One shaft carries everything that turns in a 1 kW servo motor. Stations run from the mounting face, rearward positive.

- Pulley: 22 mm bore, from -55 to -8.5, with a 6 x 6 x 32 key centred at -28. An M22 x 1 clamp plate presses on it at -53.6.
- Lip seal for 25 mm, from -6 to 1.
- Front bearing: 25 bore, 5.5 to 26.1, held both ways; a 1.2 mm circlip goes on its front.
- Rotor core: 36.1 bore, 48 to 138, with a tab 5.9 wide and 2.5 deep. A 5 mm ring, 35.92 bore, ends at 44 and another starts at 138.
- Rear bearing: 20 bore, 184 to 198.
- Encoder: 10 mm hollow shaft from 212, 8.5 deep, with an M4 centre screw.

The nose needs an M10 thread and a grip for a spanner; it may reach -80. Loads: 980 N across at -32.5, 392 N along, 14.3 N m peak. 6,000 a year.

Every part must slide on from one end, so the diameters step down both ways from a 39 mm collar at 44 to 48. The core stops against it from behind, the front ring from ahead.

C45 bar is turned in two set-ups, milled, then ground on the seats. The belt stresses it most at the relief behind the front bearing, 24.4 mm across. There the rear bearing's 270 N acts on a lever of 166 mm: 270 × 166 / 1,430 mm³ = 31 MPa, which C45 bears easily even with the groove's sharp corners.

Journals are 25 k5 and 20 k5, against shoulders of 31 and 26 mm; the pulley seat is 22 h6. Narrow reliefs at these shoulders let the grinding wheel run out. The core's keyway is 6 mm wide and 3 deep, so the tab drives on its sides and clears the floor.

The nose ends at -68.5, with two flats 17 mm apart. Both ends are tapped behind a 60 degree centre, which also carries the shaft for grinding.

CAD program (FreeCAD, mm):

```python
"""Shaft."""

import math

import FreeCAD as App
import Part
from FreeCAD import Vector

LEAD_IN = 0.5
COARSE = {3: 0.5, 4: 0.7, 5: 0.8, 10: 1.5}  # ISO 261 pitches
FRONT_BEARING, FRONT_BEARING_Z = (25, 52, 20.6), 5.5  # 3205
REAR_BEARING, REAR_BEARING_Z = (20, 47, 14), 184  # 6204
CORE_Z = 48
CORE_L = 90
CORE_END = CORE_Z + CORE_L
NOSE_Z, NOSE_D, NOSE_FLATS, NOSE_THREAD = -68.5, 20, 17, 18
FLAT_END, FLAT_CUTTER = -60.5, 5  # the flats run out under the clamp plate
NUT_THREAD_D = 22
NUT_THREAD_Z = (-59.5, -52)
PULLEY_SEAT_D, SHOULDER_Z, SEAL_LAND_D = 21.99, -8.5, 24.95  # 22 h6
BEARING_GRIP = 0.01  # the journals are k5
BEARING_CLIP = dict(thickness=1.2, groove=23.9, width=1.3, back=3, lug=4.4, eye=2)  # DIN 471 25 x 1.2
RELIEF_W, RELIEF_DEPTH, THREAD_RELIEF = 1.3, 0.3, (2.15, 0.8)
FRONT_SHOULDER_D, COLLAR_D, COLLAR_W, CORE_SEAT_D, REAR_SHOULDER_D = 31, 39, 4, 36, 26
TAIL_D, STUB_D, STUB_Z, STUB_L, STUB_THREAD = 17, 9.99, 212, 8, 11
KEY_W = 6
KEY_L = 32
KEY_Z = -28
KEY_DEPTH = 3.5
CORE_KEYWAY_DEPTH = 3
BALANCE_T = 5
SEAT_SPARE = 2


def slope(height, angle):
    return height * math.tan(math.radians(angle))


def turned(points):
    """A turned solid from the (r, z) points of half its section."""
    corners = [Vector(r, 0, z) for r, z in points]
    half = Part.Face(Part.makePolygon(corners + corners[:1]))
    return half.revolve(Vector(0, 0, 0), Vector(0, 0, 1), 360)


def drilled_depth(size, thread):
    """A blind hole's core is drilled two pitches past its thread."""
    return thread + 2 * COARSE[size]


def tapped_hole(size, thread):
    """A blind tapped hole, down from z = 0, ending in the drill's point."""
    core, depth = (size - COARSE[size]) / 2, drilled_depth(size, thread)
    return turned([(0, 0), (size / 2, 0), (size / 2, -thread), (core, -thread), (core, -depth), (0, -depth - slope(core, 31))])


def ring(bore, outside, height):
    return Part.makeCylinder(outside / 2, height).cut(Part.makeCylinder(bore / 2, height))


def slot(length, width, height):
    """A round-ended slot of this overall length along y, up from z = 0."""
    r, y = width / 2, (length - width) / 2
    outline = Part.Wire([
        Part.LineSegment(Vector(r, -y, 0), Vector(r, y, 0)).toShape(),
        Part.Arc(Vector(r, y, 0), Vector(0, y + r, 0), Vector(-r, y, 0)).toShape(),
        Part.LineSegment(Vector(-r, y, 0), Vector(-r, -y, 0)).toShape(),
        Part.Arc(Vector(-r, -y, 0), Vector(0, -y - r, 0), Vector(r, -y, 0)).toShape(),
    ])
    return Part.Face(outline).extrude(Vector(0, 0, height))


def top_face(y, z):
    """A level face at height y, centred on z; its own y points forward."""
    return App.Placement(Vector(0, y, z), App.Rotation(Vector(1, 0, 0), -90))


COLLAR_Z = CORE_Z - COLLAR_W
CORE_SEAT_END = CORE_END + BALANCE_T + SEAT_SPARE
SHAFT_END = STUB_Z + STUB_L
SHAFT_STEPS = [(NOSE_D, NUT_THREAD_Z[0]), (NUT_THREAD_D, NUT_THREAD_Z[1]), (PULLEY_SEAT_D, SHOULDER_Z), (SEAL_LAND_D, FRONT_BEARING_Z - BEARING_CLIP["width"]),
               (FRONT_BEARING[0] + BEARING_GRIP, FRONT_BEARING_Z + FRONT_BEARING[2]), (FRONT_SHOULDER_D, COLLAR_Z - BALANCE_T - SEAT_SPARE), (CORE_SEAT_D, COLLAR_Z),
               (COLLAR_D, CORE_Z), (CORE_SEAT_D, CORE_SEAT_END), (REAR_SHOULDER_D, REAR_BEARING_Z), (REAR_BEARING[0] + BEARING_GRIP, REAR_BEARING_Z + REAR_BEARING[2] + 1),
               (TAIL_D, STUB_Z), (STUB_D, SHAFT_END)]
SHAFT_GROOVES = [(NUT_THREAD_D - 2 * THREAD_RELIEF[1], NUT_THREAD_Z[1], THREAD_RELIEF[0]),
                 (BEARING_CLIP["groove"], FRONT_BEARING_Z - BEARING_CLIP["width"], BEARING_CLIP["width"]),
                 *[(round(d) - 2 * RELIEF_DEPTH, z, RELIEF_W) for d, z in ((PULLEY_SEAT_D, SHOULDER_Z - RELIEF_W), (FRONT_BEARING[0], FRONT_BEARING_Z + FRONT_BEARING[2] - RELIEF_W),
                                                                           (CORE_SEAT_D, COLLAR_Z - RELIEF_W), (CORE_SEAT_D, CORE_Z), (REAR_BEARING[0], REAR_BEARING_Z), (STUB_D, STUB_Z))]]
CORE_KEYWAY_Z = (CORE_Z - KEY_W / 2, CORE_SEAT_END + KEY_W / 2)


def shaft_outline():
    """(r, z) along the shaft, with a lead-in on every step."""
    points, z = [], NOSE_Z
    for k, (d, end) in enumerate(SHAFT_STEPS):
        r = d / 2
        rises = k == 0 or d - SHAFT_STEPS[k - 1][0] > 1
        falls = k == len(SHAFT_STEPS) - 1 or d - SHAFT_STEPS[k + 1][0] > 1
        # Where two steps differ by their fit alone, the change lies in a groove
        points += [(r - LEAD_IN, z), (r, z + LEAD_IN)] if rises else [(r, z + 1)] if abs(d - SHAFT_STEPS[k - 1][0]) < 1 else [(r, z)]
        points += [(r, end - LEAD_IN), (r - LEAD_IN, end)] if falls else [(r, end)]
        z = end
    return points


shaft = turned([(0, NOSE_Z), *shaft_outline(), (0, SHAFT_END)])
for floor, z, width in SHAFT_GROOVES:
    shaft = shaft.cut(ring(floor, COLLAR_D + 1, width).translated(Vector(0, 0, z)))

# Spanner flats
for side in (-1, 1):
    place = App.Placement(Vector(side * (NOSE_FLATS + FLAT_CUTTER) / 2, NOSE_D / 2, (NOSE_Z + FLAT_END) / 2), App.Rotation(Vector(1, 0, 0), 90))
    flat = slot(FLAT_END - NOSE_Z + FLAT_CUTTER, FLAT_CUTTER, NOSE_D)
    shaft = shaft.cut(flat.transformed(place.toMatrix()))

# Keyways for the pulley's key and for the tabs of the rotor core
for place, length in ((top_face(NUT_THREAD_D / 2 - KEY_DEPTH, KEY_Z), KEY_L),
                      (top_face(CORE_SEAT_D / 2 - CORE_KEYWAY_DEPTH, sum(CORE_KEYWAY_Z) / 2), CORE_KEYWAY_Z[1] - CORE_KEYWAY_Z[0])):
    shaft = shaft.cut(slot(length, KEY_W, KEY_W).transformed(place.toMatrix()))

# Both ends are tapped, behind a centre of 60 degrees
centre_depth = slope(LEAD_IN, 60)
for place, size, thread in ((App.Placement(Vector(0, 0, NOSE_Z), App.Rotation(Vector(1, 0, 0), 180)), 10, NOSE_THREAD),
                            (App.Placement(Vector(0, 0, SHAFT_END), App.Rotation()), 4, STUB_THREAD)):
    centre = Part.makeCone(size / 2, size / 2 + LEAD_IN, centre_depth, Vector(0, 0, -centre_depth))
    for tool in (tapped_hole(size, thread), centre):
        shaft = shaft.cut(tool.transformed(place.toMatrix()))

result = shaft.removeSplitter()
Part.show(result)
```
